- Job: hold thin leads against the back of a metal wall, out of sight from the front.
- Up to four leads, 1.3 mm across, side by side at 1.5 mm pitch.
- Datum: a threaded M3 post on the wall, 4.2 mm across and 3 mm proud. The middle of the row runs 8.4 mm above it, parallel to the wall's edge.
- The wall reaches from 7 mm below the post to 18 mm above it.
- It must come off from behind with one screw.
- Load: a light tug on a lead. Indoors.
- Three a year.

One post and one row of leads make this a small flat plate with a groove. It is 9 mm wide and reaches from 4.8 mm below the post to 13 mm above, so it stays within the wall.

The groove is 6 mm wide, four leads at 1.5 mm, and 1 mm deep. A 1.3 mm lead is squeezed by 0.3 mm, which holds it against a tug without cutting the insulation.

The plate is 3.4 mm thick. The post stands out 3 mm, so the screw and its washer pull on the plate before they reach the post. The hole is 4.6 mm, an easy fit over it. I print the clip in PETG with the groove up, so it needs no support.

CAD program (CadQuery, mm):

```python
"""Cable clip. Its groove squeezes up to four leads against the back of the wall (z = 0)."""

import cadquery as cq

STANDOFF_CLEAR = 4.6
TAB_T = 3.4
TAB_LOW = 4.8
CLIP_L, CLIP_HIGH, CLIP_LEADS, GROOVE_DEPTH = 9, 13, 4, 1
LEAD_PITCH = 1.5
LEADS_UP = 8.4

groove = cq.Workplane("XY", origin=(0, LEADS_UP, 0)).box(
    CLIP_L, CLIP_LEADS * LEAD_PITCH, GROOVE_DEPTH, centered=(True, True, False)
)

clip = (
    cq.Workplane("XY", origin=(0, -TAB_LOW, 0))
    .box(CLIP_L, TAB_LOW + CLIP_HIGH, TAB_T, centered=(True, False, False))
    .edges("|Z")
    .fillet(1)
    .cut(groove)
    .faces(">Z")
    .workplane(origin=(0, 0, 0))
    .hole(STANDOFF_CLEAR)
)

result = clip
```
